- Cushions the end stop of a robot's shoulder joint: a moving steel dog must not strike steel.
- Datum: the base's top face. The buffer stands in a pocket 8 mm deep, which reaches 5 mm in front of a steel block. The block is 24 mm wide, rises 9.5 mm above the face, is screwed in after the buffer, and may be notched at its foot.
- The dog's end is round, radius 11 mm, and its underside passes 1.5 mm above the face. At the stop it stands 5 mm off the block.
- Load: 127 N m at 88.5 mm from the joint's axis, 1.43 kN, at creeping speed.
- It must be replaceable without glue.
- Two per robot, 2,000 a year.

A flat pad would meet the round dog only along a narrow strip, and be pressed far harder there. So the buffer cups the dog: 6 mm deep at radius 11 gives a chord of 19.6 mm, and over the 8 mm of shared height that is 157 mm², about 9 MPa. That suits a hard urethane, Shore 55 D. At 2,000 a year, with this shape, it is injection moulded.

Between dog and block there are 5 mm of urethane. Below the base's face the body is only that thick, to fit the pocket; above it the cup's two horns stand forward, starting 0.5 mm clear of the face. The whole is 22 mm wide and 17.5 high, level with the block. At the foot a tongue, 10 mm wide, 2.5 long and 3 high, goes under the notched block, which holds the buffer down when it is screwed in. The sides have 1° of draft.

The model, in CadQuery:

```python
"""Stop buffer."""

import cadquery as cq

LEAD = 0.5  # from the base's face up to the horns
BUFFER_T, BUFFER_TONGUE = 5, (10, 2.5, 3)  # Shore 55 D; the tongue's width, length and height
DOG_R = 11
CRADLE_W, CRADLE_DEPTH = 22, 6  # J1's buffer cups the dog's end: 127 N m come to 9 MPa
STOP_TOP = 169.5
STOP_SUNK = 8
BASE_H = 160
STOP_H = STOP_TOP - BASE_H + STOP_SUNK


def buffer_slab(width, height, thick):
    """x = 0 lies against the block, and z = 0 on the pocket's floor."""
    tongue_w, tongue_l, tongue_h = BUFFER_TONGUE
    tongue = (
        cq.Workplane("XY")
        .box(tongue_l, tongue_w, tongue_h, centered=(False, True, False))
        .translate((-tongue_l, 0, 0))
        .edges("|Z and <X")
        .fillet(2)
    )
    plan = cq.Sketch().rect(width, height).vertices().fillet(0.5)
    slab = cq.Workplane("YZ", origin=(0, 0, height / 2)).placeSketch(plan).extrude(thick, taper=1)
    return slab.union(tongue)


below = cq.Workplane("XY", origin=(BUFFER_T, 0, STOP_SUNK + LEAD - STOP_H)).box(
    CRADLE_W, CRADLE_W, STOP_H, centered=(False, True, False)
)
cradle = (
    cq.Workplane("XY", origin=(BUFFER_T + DOG_R, 0, STOP_SUNK))
    .circle(DOG_R)
    .extrude(STOP_H - STOP_SUNK)
)

result = buffer_slab(CRADLE_W, STOP_H, BUFFER_T + CRADLE_DEPTH).cut(below).cut(cradle)
```
